Between a 104 mm backing disc and a floor cloth, a mopping pad needs a soft layer that lets it lean by 3° and still press the cloth down. Two of these pieces lie one on the other in each pad. Together they have to surround a hub flange 28 mm across that hangs 8 mm below the disc, and keep it at least 5 mm off the cloth under a load of 2.8 N. The layer gets wet in every use. The press that cuts it takes soft sheet up to 12 mm thick, and 2,000 pieces are needed a year.

The load is tiny, so the material has to be very soft: open-cell polyether sponge with a modulus of about 0.015 MPa. At the full 3° just under half of the ring bears, and I estimate that its low edge sinks 2.5 mm, still to be tested.

Each ring is 8 mm thick, within the press's limit. Two make 16 mm, which leaves 8 mm below the flange, and still 5.5 mm with that sink taken off.

The outside matches the disc at 104 mm. The bore is 68 mm, 20 mm clear of the flange all round. A ring also carries its load further out than a full disc would: under even pressure its friction acts at a mean radius of 44 mm instead of 35 mm, where the cloth moves faster. A steel-rule die blanks the ring from self-adhesive strip, so it sticks to the disc or to the ring above without separate glue.

CAD program (CadQuery, mm):

```python
"""Foam facing."""

import cadquery as cq

FOAM_D, FOAM_BORE = 104, 68
FOAM_T = 8

result = (
    cq.Workplane("XY")
    .circle(FOAM_D / 2)
    .circle(FOAM_BORE / 2)
    .extrude(FOAM_T)
)
```
